Guide for the sliding rod of a sprung suction cup. Distances run back from its front face.

- It screws into an M12 × 1 thread, 25 mm long, in a holder that also pinches it. A thin nut, 17 mm across flats, locks it. A spanner sets its depth.
- The 5.88 mm rod runs in two wrapped bushes, 6 × 8 × 4 mm.
- A spring, 7.5 mm inside and 8.5 mm outside, pushes on the front face with up to 4.2 N. At the end of its stroke the rod's 7 mm collar must land there too.
- A 9 mm washer on the rod stops against the rear face, 26 mm back.
- The cup's lip, 52 mm ahead of the front face, takes 4.7 N sideways.
- 800 a year.

Side load is what the guide is for, so the bushes go as far apart as the 26 mm allows, 20.8 mm between centres. The rear one then carries 4.7 × 55 / 20.8 = 12 N and the front one 17 N.

Both sit in one 8 mm bore, cut from the rear in the same chucking as the thread, so they line up with each other and with the holder. The bore stops 1.2 mm short of the front face. That lip backs the front bush, and its 6.4 mm hole leaves a narrow land, 0.3 mm wide, for the rod's collar.

Brass hexagon bar, 16 mm across flats, gives a 2 mm head for the spanner without milling. The other 24 mm is threaded M12 × 1, with a relief under the head. About 1.4 mm of wall remains below the thread, so the holder's pinch reaches the rear bush, and the rod's 0.12 mm of play allows for that.

The model, in CadQuery:

```python
"""Plunger guide. z = 0 is the underside of the head and +z points forward: the front face is at z = 2, the rear face at z = -24."""

import math
import cadquery as cq

FINE_EDGE = 0.3
BUSH_OD = 8
RELIEF_W, RELIEF_DEPTH = 1.5, 0.6  # at the end of every turned thread
GUIDE_THREAD = 12
GUIDE_HEX = 16
GUIDE_HEAD = 2
GUIDE_L, GUIDE_LIP, GUIDE_HOLE = 24, 1.2, 6.4  # one bush lies against the lip, the other flush with the rear end


def hexagon(flats):
    """Its flats face +y and -y."""
    return cq.Workplane("XY").polygon(6, flats / math.cos(math.pi / 6))


def corners(flats):
    """The radius over a hexagon's corners."""
    return round(flats / math.sqrt(3) + 0.05, 2)


def stud(d, root, tip):
    """Section of a male thread, from the shoulder at root to its tip: relief, thread, chamfer."""
    way, r = math.copysign(1, tip - root), d / 2
    return [(r - RELIEF_DEPTH, root), (r - RELIEF_DEPTH, root + way * RELIEF_W), (r, root + way * RELIEF_W), (r, tip - way * RELIEF_DEPTH), (r - RELIEF_DEPTH, tip)]


def guide_section():
    return [*stud(GUIDE_THREAD, 0, -GUIDE_L)[::-1], (corners(GUIDE_HEX), 0), (corners(GUIDE_HEX), GUIDE_HEAD - 0.7), (GUIDE_HEX / 2 - 0.1, GUIDE_HEAD)]


guide = (
    cq.Workplane("XZ")
    .polyline([(0, -GUIDE_L), *guide_section(), (0, GUIDE_HEAD)])
    .close()
    .revolve(360, (0, 0, 0), (0, 1, 0))
    .intersect(hexagon(GUIDE_HEX).extrude(GUIDE_L, both=True))
    .faces(">Z").workplane(origin=(0, 0, 0)).hole(GUIDE_HOLE)
    .faces("<Z").workplane(origin=(0, 0, 0)).hole(BUSH_OD, GUIDE_L + GUIDE_HEAD - GUIDE_LIP)
    .faces("<Z").edges(cq.selectors.RadiusNthSelector(0)).chamfer(FINE_EDGE)
)

result = guide
```
